This panel closes the window in a robot's base and carries its sockets. Datum: the window's centre, x to the left and y down as seen from outside, in mm.

- Base: window 158 × 94, machined face 192 × 128, M5 threads at (±86, ±54) and (0, ±54), flat gasket between.
- Power socket M50 × 1.5 at (−46, 20), hexagon 55; signal socket M25 × 1.5 at (12, 20).
- Air union M14 × 1.5 at (40, 36); battery holder M20 × 1.5 at (60, 10).
- Behind: a circuit board on four M3 posts at (±64, −11) and (±64, −39). Its seven push buttons stand at y −29, from x −45 to 45, and are pressed from outside.
- A cover of 126 × 30 over the buttons, held by M4 screws at (±57.5, −29).

Plugs are pushed and pulled by hand, and water splashes the outside. 300 a year.

All the fittings screw straight into the panel, so its thickness is set by their threads. At 6 mm the M50, M25, M20 and M14 threads, all of 1.5 pitch, get four turns each, and no nuts are needed behind.

The outline is 190 × 126 mm with 11 mm corners. It fills the machined face and overlaps the window by 16 mm all round for the gasket.

One slot of 104 × 16 mm serves all seven buttons. It leaves 7 mm beyond the centres of the end ones, and the cover overlaps it by 7 mm above and below. The power socket's hexagon can turn a corner up to y −11.8; the cover ends at −14, so they clear.

5052 sheet is laser cut, then drilled and tapped. Tumbling takes off the burrs, and powder coating, with the threads plugged, protects it from splashes.

The part in build123d (millimetres):

```python
"""Connector panel."""

import math
from typing import NamedTuple
from build123d import *

POINT = math.tan(math.radians(20))  # height of a 140 degree drill point, a radius
PITCH = {3: 0.5, 4: 0.7, 5: 0.8, 6: 1, 8: 1.25, 10: 1.5, 12: 1.75, 16: 2, 20: 2.5}
CLEAR = {3: 3.4, 4: 4.5, 5: 5.5, 6: 6.6, 8: 9, 10: 11, 12: 13.5, 16: 17.5, 20: 22}


def up(x=0, y=0, z=0):
    return Plane((x, y, z), (1, 0, 0), (0, 0, 1))


def far(x=0, y=0, z=0):
    return Plane((x, y, z), (1, 0, 0), (0, 1, 0))


def grid(x, y):
    return (x, y), (-x, y), (-x, -y), (x, -y)


def corners(*points):
    """Wheels that round the corners (x, y, r) of an anticlockwise polygon."""
    wheels = []
    for before, (x, y, r), after in zip(points[-1:] + points[:-1], points, points[1:] + points[:1]):
        a, b = (Vector(p[0] - x, p[1] - y).normalized() for p in (before, after))
        centre = Vector(x, y) + (a + b).normalized() * (r / math.sin(math.radians(a.get_angle(b)) / 2))
        wheels.append((centre.X, centre.Y, math.copysign(r, b.cross(a).Z)))
    return tuple(wheels)


def box(x0, x1, y0, y1, r):
    return corners((x0, y0, r), (x1, y0, r), (x1, y1, r), (x0, y1, r))


def centred(w, h, r):
    return box(-w / 2, w / 2, -h / 2, h / 2, r)


def belt_arcs(wheels):
    """Start, middle and end of the belt's arc on each wheel."""
    normals = [math.atan2(b[1] - a[1], b[0] - a[0]) - math.acos((a[2] - b[2]) / math.dist(a[:2], b[:2])) for a, b in zip(wheels, wheels[1:] + wheels[:1])]
    arcs = []
    for (x, y, r), start, end in zip(wheels, normals[-1:] + normals[:-1], normals):
        sweep = (end - start) % math.tau if r > 0 else -((start - end) % math.tau)
        arcs.append([(x + r * math.cos(start + sweep * f), y + r * math.sin(start + sweep * f)) for f in (0, 0.5, 1)])
    return arcs


def outline(wheels):
    if len(wheels) == 1:
        return Face(Wire.make_circle(wheels[0][2], up(*wheels[0][:2])))
    arcs, edges = belt_arcs(wheels), []
    for arc, following in zip(arcs, arcs[1:] + arcs[:1]):
        edges.append(Edge.make_three_point_arc(*arc))
        if math.dist(arc[2], following[0]) > 1e-4:
            edges.append(Edge.make_line(arc[2], following[0]))
    return Face(Wire(edges))


def polygon(points):
    """A face through points (x, y), or (x, y, r) for a rounded corner."""
    face = Face(Wire.make_polygon([p[:2] for p in points]))
    for x, y, r in (p for p in points if len(p) > 2):
        face = face.fillet_2d(r, [face.vertices().sort_by_distance((x, y, 0))[0]])
    return face


def spun(points, on=Plane.XY):
    """A profile (radius, height) turned about the normal of a plane."""
    return Solid.revolve(Plane.XZ * polygon(points), 360, Axis.Z).moved(on.location)


class Holes(NamedTuple):
    """kind: drill, ream, spot (flat bottom) or tap (depth is the full thread; the core hole goes three pitches further)."""
    name: str
    on: Plane
    spots: tuple
    d: float
    depth: float
    kind: str = "drill"
    above: float = 0
    fine: float = 0

    @property
    def pitch(self):
        return self.fine or PITCH[self.d]

    @property
    def core(self):
        return round(self.d - self.pitch + 0.001, 1) if self.kind == "tap" else self.d

    @property
    def drilled(self):
        return self.depth + (3 * self.pitch if self.kind == "tap" else 0)

    def places(self, lift=0):
        return [self.on.location * Pos(x, y, lift) for x, y in self.spots]

    def solids(self):
        r, core = self.d / 2, self.core / 2
        step = [(core, -self.depth), (r, -self.depth)] if self.kind == "tap" else []
        tip = 0 if self.kind == "spot" else core * POINT
        hole = spun([(0, -self.drilled - tip), (core, -self.drilled), *step, (r, self.above), (0, self.above)])
        return [hole.moved(at) for at in self.places()]


def tapped(name, on, spots, d, depth, **more):
    return Holes(name, on, spots, d, depth, "tap", **more)


def machine(features):
    """Cuts the features from the part that is being built."""
    for feature in features:
        add(feature.solids(), mode=Mode.SUBTRACT)


def rounds(spots, d):
    return [((x, y, d / 2),) for x, y in spots]


PANEL_W, PANEL_H, PANEL_T = 190, 126, 6  # connector panel on the far side
PANEL_FACE = far(0, 221, 91)
PANEL_TAPS = tapped("panel screws", PANEL_FACE, grid(86, 54) + ((0, 54), (0, -54)), 5, 24)
POWER_INLET = tapped("power socket", up(-46, 20, PANEL_T), ((0, 0),), 50, PANEL_T + 0.5, fine=1.5)
SIGNAL_INLET = tapped("signal socket", up(12, 20, PANEL_T), ((0, 0),), 25, PANEL_T + 0.5, fine=1.5)
AIR_INLET = tapped("air inlet", up(40, 36, PANEL_T), ((0, 0),), 14, PANEL_T + 0.5, fine=1.5)
CELL_TAP = tapped("cell holder", up(60, 10, PANEL_T), ((0, 0),), 20, PANEL_T + 0.5, fine=1.5)
BOARD_Y = -25
BOARD_HOLES = grid(64, 14)
BUTTONS = tuple((x, -4) for x in range(-45, 46, 15))  # on the board: enable, and J1 to J6
BOARD_TAPS = tapped("board posts", up(0, BOARD_Y, PANEL_T), BOARD_HOLES, 3, PANEL_T + 0.5)
BUTTON_Y = BOARD_Y + BUTTONS[0][1]
BUTTON_WINDOW = centred(104, 16, 4)
BUTTON_TAPS = tapped("button cover screws", up(0, BUTTON_Y, PANEL_T), ((-57.5, 0), (57.5, 0)), 4, PANEL_T + 0.5)
PANEL_CUTS = [POWER_INLET, SIGNAL_INLET, AIR_INLET, CELL_TAP, BOARD_TAPS, BUTTON_TAPS]
wheels = centred(PANEL_W, PANEL_H, 11)
thickness = PANEL_T
cuts = rounds(PANEL_TAPS.spots, CLEAR[5]) + [tuple((x, y + BUTTON_Y, r) for x, y, r in BUTTON_WINDOW)]
features = PANEL_CUTS
edge = 0

with BuildPart() as plate:
    with BuildSketch():
        add(outline(wheels))
        if cuts:
            add([outline(cut) for cut in cuts], mode=Mode.SUBTRACT)
    extrude(amount=thickness)
    if edge:
        chamfer(plate.faces().sort_by(Axis.Z)[-1].outer_wire().edges(), edge)
    machine(features)

result = plate.part
```
